We need the main buoyancy body for a swimming seafloor rover: at least 80 N of net lift in sea water, at depths to 150 m. We build 20 a year.

Datum: the deck's top face, x forward from mid-vehicle, y from the centreline.

- It lies on the deck. A sample bin rests on it, with its floor 55 mm up.
- Four M6 screws in 10 mm sleeves pass through at x = 209 and −182, y = ±123. Over the rear pair, bin bosses 12 mm across reach 5 mm below the top. The front pair has 12 mm washers at that depth.
- A propeller 99 mm across turns about a vertical axis at x = 23, from 17 to 35 mm up. Its jet must pass both ways.
- A mast foot 57 mm across stands at x = 249 and a beacon foot 71 mm across at x = 169. Both go in before the float, which comes down over them.
- Room: x from −345 to 320, and 192 mm each side, where the bin's pockets begin.

Closed-cell PVC foam of 200 kg/m³ keeps its lift at depth. At 20 a year it is routed from a block and painted.

The plan is 630 × 372 mm and the height 55 mm, which fills the space under the bin. That leaves about 11.4 litres, so the lift is 11.4 × (1.025 − 0.2) × 9.81 = 92 N.

The propeller's well is 104 mm wide, about 2.4 mm clear of the blade tips, so the foam itself is the duct. Both mouths have a 6 mm radius to lead water in either way.

A slot 78 mm wide, open at the front, clears the beacon foot by 3.5 mm a side. Its round end is centred on the beacon.

The sleeve holes are 10.2 mm, so that metal and not foam takes the screws' clamping. Wells 13 mm wide and 5 mm deep take the washers and bin bosses. Outer edges are rounded 12 mm above and 8 mm below, so that they chip less.

The model, in build123d:

```python
"""Float. Of rigid closed-cell PVC buoyancy foam, 200 kg/m3, for 190 m of sea, under polyurethane paint."""

from typing import NamedTuple
from build123d import *

COARSE = {2.5: 0.45, 3: 0.5, 4: 0.7, 5: 0.8, 6: 1, 8: 1.25}
FLOAT_X0, FLOAT_X1, FLOAT_Y, FLOAT_H, FLOAT_SWEEP = -330, 303, 186, 55, 11
FLOAT_CORNER, FLOAT_LOBE, FLOAT_TOP_R, FLOAT_LOW_R, SLOT_W = 42, 36, 12, 8, 78
WELL_X, WELL_D, WELL_R = 23, 104, 6
FLOAT_BOLT_X = (209, -182)
FLOAT_BOLT_Y = 123
SLEEVE_D = 10
BOLT_WELL_D, BOLT_WELL = 13, 5
FLOAT_BOLTS = [(x, s * FLOAT_BOLT_Y) for x in FLOAT_BOLT_X for s in (1, -1)]
BEACON_X = 169
Z = Vector(0, 0, 1)


class Drilled(NamedTuple):
    """A drilled hole. kind: plain, tap or ream. A blind one has its full size to depth, and the drill goes on beyond."""

    at: tuple
    along: Vector
    d: float
    depth: float
    kind: str = "plain"
    blind: bool = False
    sink: float = 0
    fine: float = 0

    @property
    def pitch(self):
        return self.fine or COARSE[self.d]

    @property
    def drill_d(self):
        if self.kind == "tap":
            step = 0.25 if self.d > 13 else 0.05
            return round(round((self.d - self.pitch) / step) * step, 2)
        return self.d - (0.25 if self.d > 13 else 0.2) if self.kind == "ream" else self.d

    @property
    def drill_depth(self):
        return self.depth + (2 * self.pitch if self.kind == "tap" else 1 if self.kind == "ream" else 0)


def drill(holes):
    """Cuts the holes from the part being built."""
    cutters = []
    for hole in holes:
        mouth = Plane(hole.at, z_dir=hole.along)
        cutters.append(Solid.make_cylinder(hole.d / 2, hole.depth, mouth))
        if hole.sink:
            cutters.append(Solid.make_cone(hole.sink / 2, hole.d / 2, (hole.sink - hole.d) / 2, mouth))
        if hole.blind:
            cutters.append(Solid.make_cylinder(hole.drill_d / 2, hole.drill_depth, mouth))
            cutters.append(Solid.make_cone(hole.drill_d / 2, 0, 0.3 * hole.drill_d, mouth.offset(hole.drill_depth)))
    add(cutters, mode=Mode.SUBTRACT)


def outline(*corners):
    """A closed sketch through (u, v) corners. A third number rounds that corner, or chamfers it if it is negative."""
    with BuildSketch() as sketch:
        with BuildLine():
            Polyline(*[c[:2] for c in corners], close=True)
        make_face()
        for u, v, size in (c for c in corners if len(c) > 2):
            corner = sketch.vertices().sort_by_distance((u, v, 0))[0]
            fillet(corner, size) if size > 0 else chamfer(corner, -size)
    return sketch.sketch


def float_plan():
    side = [(FLOAT_X0, FLOAT_Y, FLOAT_CORNER), (FLOAT_X1 - FLOAT_SWEEP, FLOAT_Y, FLOAT_CORNER), (FLOAT_X1, SLOT_W / 2, FLOAT_LOBE), (BEACON_X, SLOT_W / 2)]
    rim = outline(*[(x, -y, *r) for x, y, *r in side], *side[::-1])
    with BuildSketch() as plan:
        add(rim)
        with Locations((BEACON_X, 0)):
            Circle(SLOT_W / 2, mode=Mode.SUBTRACT)
    return plan.sketch


FLOAT_HOLES = [Drilled((x, y, FLOAT_H), -Z, SLEEVE_D + 0.2, FLOAT_H) for x, y in FLOAT_BOLTS]

with BuildPart() as part:
    extrude(float_plan(), FLOAT_H, dir=Z)
    fillet(part.edges().group_by(Axis.Z)[-1], FLOAT_TOP_R)
    fillet(part.edges().group_by(Axis.Z)[0], FLOAT_LOW_R)
    # The well is the duct of the lift thruster, with a bell mouth at each end.
    with Locations((WELL_X, 0)):
        Hole(WELL_D / 2)
    fillet([edge for end in (0, -1) for edge in part.faces().sort_by(Axis.Z)[end].inner_wires()[0].edges()], WELL_R)
    drill(FLOAT_HOLES)
    drill([hole._replace(d=BOLT_WELL_D, depth=BOLT_WELL) for hole in FLOAT_HOLES])

result = part.part
```
